A pocket toy rover rolls on 16 mm wheels. This is the hard core of a wheel: it joins the axle to a soft tyre and a decorative disc. Measure from the hub's inner end, outward along the axle.

- Axle: 2 mm steel. Its knurl, 2.12 mm over the crests, runs from 0.3 to 6.3; there it steps down to 1.5 mm and ends at 7.5. The step must set the hub's position.
- Inside neighbour: a bearing tube, 3.8 mm across, ending at -0.2. The hub may rub on it lightly.
- Tyre: soft, 16 mm outside, from 0.4 to 6.8, fixed for good.
- Disc: 11 mm across, 5.2 bore, 1 thick, front at 8. Its outer back edge has a 0.6 mm chamfer at 45°.
- Room: no longer than 10 mm.
- Loads: 67 N pull outward on hub or tyre, 100 N across the axle, a 0.91 m drop.
- 80,000 a year, all alike.

ABS is tough enough for a drop and bonds to both cement and a suitable soft tyre, and 80,000 a year suits a mould. The rim is 12 mm across. Pockets from the inner side leave walls of 1.1 mm, with four ribs 0.9 mm thick from boss to rim.

The bore is 1.97 mm, so the knurl's crests bite in about 0.15 mm on the diameter. A 67 N pull shears the plastic there by only 67 / (π × 2 × 5.7) = 1.9 N/mm²; the grip itself needs a test. At 6.3 mm the bore narrows to 1.55, and the hub stops on the axle's step.

Only the 4.4 mm boss reaches the bearing tube, because the rim stands back 0.4 mm. A bead 13.2 mm across and 1.6 wide runs round the rim, with four gaps that the tyre fills, so the tyre can neither slide off nor turn. A shallow seat in front takes the disc.

The part in FreeCAD (millimetres):

```python
"""Wheel hub."""

from math import radians, tan
import FreeCAD as App
import Part
from FreeCAD import Vector

HUB_WIDTH = 40  # over the hubs
DRAFT = 1
AXLE_L = 39
AXLE_END_L = 1.2
HUB_D, HUB_L = 12, 8
HUB_BORE = 1.97  # the knurl's crests bite about 0.15 deep on the diameter
HUB_END_BORE = 1.55
HUB_MOUTH_D, HUB_MOUTH_DEPTH = 2.1, (HUB_WIDTH - AXLE_L) / 2
HUB_STEP = HUB_L - HUB_MOUTH_DEPTH - AXLE_END_L
HUB_WALL = 1.1
HUB_BOSS_D, HUB_RIBS, HUB_RIB_T = 4.4, 4, 0.9
BEAD_D, BEAD_W = 13.2, 1.6  # the tyre is moulded over it and bonds to the rim
KEYS, KEY_W = 4, 1.6  # gaps in the bead, which the tyre fills
FACE_D, FACE_BORE, FACE_T, FACE_PROUD, FACE_PLAY = 11, 5.2, 1, 0.4, 0.1
TYRE_W, TYRE_MID = 6.4, 3.6
HUB_INSET = TYRE_MID - TYRE_W / 2  # rim and tyre stand back from the inner end, so that only the boss rubs
LEAD_IN = 0.3
ROOT_R = 0.3  # inside corners of the mouldings
FINE_BREAK = 0.1

ORIGIN, Z = Vector(0, 0, 0), Vector(0, 0, 1)


def rise(length, angle):
    return length * tan(radians(angle))


def turned(points):
    """The solid of revolution about Z of a profile of (radius, height) points."""
    points = [Vector(x, 0, z) for x, z in points]
    return Part.Face(Part.makePolygon(points + points[:1])).revolve(ORIGIN, Z, 360)


r, boss, seat = HUB_D / 2, HUB_BOSS_D / 2, HUB_L - FACE_T
lip, web = HUB_L - FACE_PROUD, seat - HUB_WALL
low, high = TYRE_MID - BEAD_W / 2, TYRE_MID + BEAD_W / 2
outer, inner = FACE_D / 2 + FACE_PLAY, FACE_BORE / 2 - FACE_PLAY
lean = rise(web, 1.5 * DRAFT)

pockets = turned([(boss, 0), (r - HUB_WALL, 0), (r - HUB_WALL - lean, web), (boss + lean, web)])
foot, top = HUB_RIB_T / 2, HUB_RIB_T / 2 + rise(web, DRAFT)
rib = Part.Face(Part.makePolygon([
    Vector(0, -foot, 0), Vector(0, foot, 0), Vector(0, top, web), Vector(0, -top, web), Vector(0, -foot, 0),
])).extrude(Vector(r, 0, 0))
pockets = pockets.cut([rib.rotated(ORIGIN, Z, i * 360 / HUB_RIBS) for i in range(HUB_RIBS)])
pockets = pockets.makeFillet(ROOT_R, [e for e in pockets.Edges if e.CenterOfMass.z > 0.01])

mouth = [(HUB_MOUTH_D / 2, HUB_L), (HUB_MOUTH_D / 2 - FINE_BREAK, HUB_L - HUB_MOUTH_DEPTH), (HUB_END_BORE / 2, HUB_L - HUB_MOUTH_DEPTH)]
bore = [*mouth, (HUB_END_BORE / 2, HUB_STEP), (HUB_BORE / 2, HUB_STEP), (HUB_BORE / 2, 2 * LEAD_IN), (HUB_BORE / 2 + LEAD_IN, 0)]
back = [(boss - LEAD_IN, 0), (boss - LEAD_IN / 2, HUB_INSET), (r, HUB_INSET)]
rim = [(r, low), (BEAD_D / 2, low + LEAD_IN), (BEAD_D / 2, high - LEAD_IN), (r, high), (r, high + BEAD_W), (r - rise(lip - high, DRAFT), lip)]
front = [(outer, lip), (outer - lip + seat, seat), (inner, seat), (inner, HUB_L)]
hub = turned([*bore, *back, *rim, *front])
roots = [back[1], rim[0], rim[3], front[1]]
hub = hub.makeFillet(ROOT_R, [
    e for e in hub.Edges
    if isinstance(e.Curve, Part.Circle)
    and any(abs(e.Curve.Radius - x) < 1e-4 and abs(e.Curve.Center.z - z) < 1e-4 for x, z in roots)
])
hub = hub.cut(pockets)

# Gaps in the bead, for the tyre's keys
key = Part.makeBox(BEAD_D - HUB_D, KEY_W, BEAD_W, Vector(r, -KEY_W / 2, low))
hub = hub.cut([key.rotated(ORIGIN, Z, (i + 0.5) * 360 / KEYS) for i in range(KEYS)])

result = hub.removeSplitter()
Part.show(result)
```
